- Holds three contact blades under a battery adaptor and insulates them from each other: 21 V, up to 2.5 A.
- Datum: x 0, y 0 at the block's centre, z 0 lies 0.2 mm above the housing's floor, z up. The battery arrives from -x.
- Blades: 0.76 mm thick, at y -12, 4.5 and 12. Each runs from x -6 to 5.5 and from z -10 to 0.4, with a solder tab 4.5 mm wide above. The battery's contacts need them bare from x -6 to 2.5, below z -2.
- The contacts push the blades toward +x as the battery slides on.
- Housing: floor opening 14.9 x 34.4 mm. Above it, grooves at both x ends run from z -0.2 to 1.85 and reach x ±9.8.
- Dry rooms, hand assembly, 50,000 a year.

Live blades in a battery's path need a stiff insulator that doesn't feed a flame, so I use flame-retardant PA6-GF30, moulded round the blades. Everything draws straight along z.

A flange of 19 x 38.4 x 1.6 mm fits the housing's grooves, which hold it without fasteners. It covers the blades' shoulders by 1.2 mm, so they can't be pushed up.

Behind the blades stands a 1.8 mm wall. A holder 3.2 mm wide wraps the last 3 mm of each blade, so the battery's push goes into the wall and not into the solder joint. The front 8.5 mm stays bare for the contacts. Ridges 2.8 mm wide cover the blades down to z -1.9, where they pass the floor.

The wall and its two end cheeks reach z -11, 1 mm beyond the blades' lower edges.

CAD program (CadQuery, mm):

```python
"""Contact block."""

import cadquery as cq

DRAFT = 0.5
PLAY = 0.2
CHANNEL_TOP = 11.7
FLOOR = 13.4
BLOCK_Z = FLOOR + PLAY
BLOCK_LONG = 14.6
BLOCK_HALF = 17
FLANGE = 2.2
FLANGE_T = 1.6
BLADE_YS, BLADE_T, BLADE_FRONT, BLADE_REAR, BLADE_LOW, SHOULDER = (-12, 4.5, 12), 0.76, -6, 5.5, -10, 0.4
TAB_X, TAB_Z, TAB_WIDE = 1, 5.5, 4.5


def block_body():
    front, rear = -BLOCK_LONG / 2, BLOCK_LONG / 2
    flange = (
        cq.Workplane("XY")
        .box(BLOCK_LONG + 2 * FLANGE, 2 * (BLOCK_HALF + FLANGE), FLANGE_T, centered=(True, True, False))
        .edges("|Z")
        .fillet(1)
    )
    # Back wall with a cheek at each end, and a holder and a ridge for each blade
    cheek_y = BLOCK_HALF - FLANGE_T / 2
    outline = (
        cq.Sketch()
        .push([(rear - 0.9, 0)])
        .rect(1.8, 2 * BLOCK_HALF)
        .reset()
        .push([(rear - 2.4, y) for y in BLADE_YS])
        .rect(4.8, 3.2)
        .reset()
        .push([(0, -cheek_y), (0, cheek_y)])
        .rect(BLOCK_LONG, FLANGE_T)
        .reset()
        .clean()
        .vertices()
        .fillet(0.4)
        .reset()
    )
    walls = cq.Workplane("XY").placeSketch(outline).extrude(BLADE_LOW - 1, taper=DRAFT)
    ridges = (
        cq.Workplane("XY")
        .pushPoints([((front + rear - 1) / 2, y) for y in BLADE_YS])
        .rect(BLOCK_LONG - 1, 2.8)
        .extrude(CHANNEL_TOP - BLOCK_Z)
    )
    return flange.union(walls).union(ridges)


BLADE = [(BLADE_FRONT, SHOULDER), (BLADE_FRONT, BLADE_LOW + 2), (BLADE_FRONT + 2, BLADE_LOW), (BLADE_REAR, BLADE_LOW), (BLADE_REAR, SHOULDER),
         (TAB_X + TAB_WIDE / 2, SHOULDER), (TAB_X + TAB_WIDE / 2, TAB_Z + TAB_WIDE / 2),
         (TAB_X - TAB_WIDE / 2, TAB_Z + TAB_WIDE / 2), (TAB_X - TAB_WIDE / 2, SHOULDER)]


def make_blade():
    return (
        cq.Workplane("XZ")
        .polyline(BLADE)
        .close()
        .extrude(BLADE_T / 2, both=True)
        .edges("|Y")
        .fillet(0.5)
    )


block = block_body()
blade = make_blade()
for y in BLADE_YS:
    block = block.cut(blade.translate((0, y, 0)))

result = block
```
